The window of a vacuum oven is a loose glass pane on springs. One retainer holds its top edge and one its bottom edge, and each passes the force of three springs to the glass. Positions are from the pane's centre.

- Glass: 350 mm wide, 352 mm high, 12.7 mm thick, 3.9 kg. The lower retainer carries it.
- A rubber lining 1 mm thick covers the top and bottom edges and 8 mm of both faces. The lined edge is 14.7 mm thick and ends at 177 mm.
- The pane must not slide out sideways.
- Spring force on each retainer, toward the chamber: 64 N, rising to 102 N at full travel.
- On the inner face, a seal reaches out to 166 mm.
- The springs begin at 183 mm. They push on an angle of 1.2 mm stainless sheet that is spot-welded along the retainer's back. Their axes lie at 192 mm at the top and 189 mm at the bottom.
- The door's skin is 6.1 mm off the outer face, and the pane must be able to move 4 mm toward it.
- Up to 200 °C, with some solvent vapour.
- 800 a year.

Only 6.1 mm lies between glass and door, and 4 mm of that is travel. With 1 mm of rubber on the glass, 1 mm is left for the retainer, so it is a channel folded from 1 mm sheet. Stainless steel 304 needs no coating beside hot glass. It is laser-cut and bent.

The channel is 14.7 mm wide inside, to fit the lined edge, and 10 mm high outside. Its lips cover 8 mm of the glass and end 168 mm from the centre, 2 mm clear of the seal. Its back lies at 178 mm, 5 mm short of the springs.

The outer lip pushes the pane. The top springs push 20 mm beyond the lips' middle, which lies at 172 mm, so they also tilt the retainer: the outer lip bears hardest at the glass's edge and the inner lip at its tip, with about 2/3 × 8 = 5.3 mm between the two forces. That puts up to 102 × 20 / 5.3 = 385 N on the inner lip. Even if all of it acts at the tip, the stress is 385 / 350 × 9 / (1² / 6) = 59 MPa. At 200 °C, 304 yields above 120 MPa, so the lips hold.

A tab 12.7 mm wide is folded over at each end, 1 mm off the glass, and keeps the pane from sliding out. With the tabs the retainer is 354 mm long.

CAD program (CadQuery, mm):

```python
"""Retainer. A channel over the liner, with a tab at each end that keeps the glass from sliding out.

Drawn as the top one: z = 0 is the glass's top edge, 176 mm above the pane's centre, and x = 0 its inner face; +x points to the door.
"""

import cadquery as cq

GLASS_W = 350
GLASS_T = 12.7
LINER, RETAINER_T, RETAINER_LIP = 1, 1, 10

t = RETAINER_T
out = LINER + t
end = GLASS_W / 2 + 2 * t


def fold(plane, left, right):
    """Section of a sheet folded down at left and right; inside radii are t."""
    return (
        plane.moveTo(left, out - RETAINER_LIP)
        .lineTo(left, out - 2 * t)
        .tangentArcPoint((2 * t, 2 * t))
        .lineTo(right - 2 * t, out)
        .tangentArcPoint((2 * t, -2 * t))
        .lineTo(right, out - RETAINER_LIP)
        .lineTo(right - t, out - RETAINER_LIP)
        .lineTo(right - t, out - 2 * t)
        .tangentArcPoint((-t, t))
        .lineTo(left + 2 * t, out - t)
        .tangentArcPoint((-t, -t))
        .lineTo(left + t, out - RETAINER_LIP)
        .close()
    )


channel = fold(cq.Workplane("XZ"), -out, GLASS_T + out).extrude(GLASS_W / 2, both=True)
tabs = fold(cq.Workplane("YZ", origin=(2 * t - out, 0, 0)), -end, end).extrude(GLASS_T + 2 * (out - 2 * t))

result = channel.union(tabs)
```
